To notice a hand before it touches a robot's wrist, a conductor is bonded to the outside of a foam sheet at 45.25 mm radius, under a rubber skin of 45.6 mm inner radius; a grounded foil 1.5 mm further in should reach at least 2 mm past it on all edges, and the usable length runs from 4 to 116 mm above the housing's nose. A side port takes a round opening of 83.7 mm centred at 54.2 mm and 0°, ribs stand at 66.5° to 73.5° on both sides up to 82 mm, and another rib covers 12° each side of 0° over the whole length. A spring pin touches the conductor from inside at 195° and 104 mm, the reader accepts up to 150 pF (foam permittivity 1.2), and 1,500 are needed a year.

Range grows with area, so the electrode should fill whatever the port and the ribs leave free. I cut it from 0.3 mm sheet of 1050 aluminium and roll it to 45.25 mm radius, which just fits under the skin. Nickel plating keeps the pin's contact from oxidising.

It has three widths. Beside the port it spans 198°, which clears the ribs. From 86 mm it spans 258°, above the side ribs and past the narrowing port. From 100 mm it spans 314°, and only the last rib interrupts it. It runs from 6 to 114 mm, so the grounded foil can project 2 mm at each end.

The area is about 188 cm². Over 1.5 mm of foam that makes 8.85 x 1.2 x 0.0188 / 0.0015 = 133 pF, within the reader's limit. There is no hole: the pin presses on the plain inner face.

The part in CadQuery (millimetres):

```python
"""Wrist electrode."""

import cadquery as cq

CARRIER = 1.5
FOIL = 0.3
PAD_R = 43.45
PAD_STEPS = [(4, 204), (84, 264), (98, 320)]
PAD_Z1 = 116


def sector(r0, r1, arc, z0, z1, middle=180):
    """Part of a tube, about -x."""
    return (
        cq.Workplane("XZ")
        .moveTo(r0, z0)
        .rect(r1 - r0, z1 - z0, centered=False)
        .revolve(arc, (0, 0), (0, 1))
        .rotate((0, 0, 0), (0, 0, 1), middle - arc / 2)
    )


height, thick, margin = FOIL + CARRIER, FOIL, 2
r = PAD_R + height
steps = [(z + margin, arc - 3 * margin) for z, arc in PAD_STEPS]
end = PAD_Z1 - margin

sheet = sector(r, r + thick, steps[-1][1], steps[0][0], end)
for (start, arc), (stop, _) in zip(steps, steps[1:]):
    sheet = sheet.cut(sector(r - 1, r + thick + 1, 360 - arc, start, stop, middle=0))

result = sheet
```
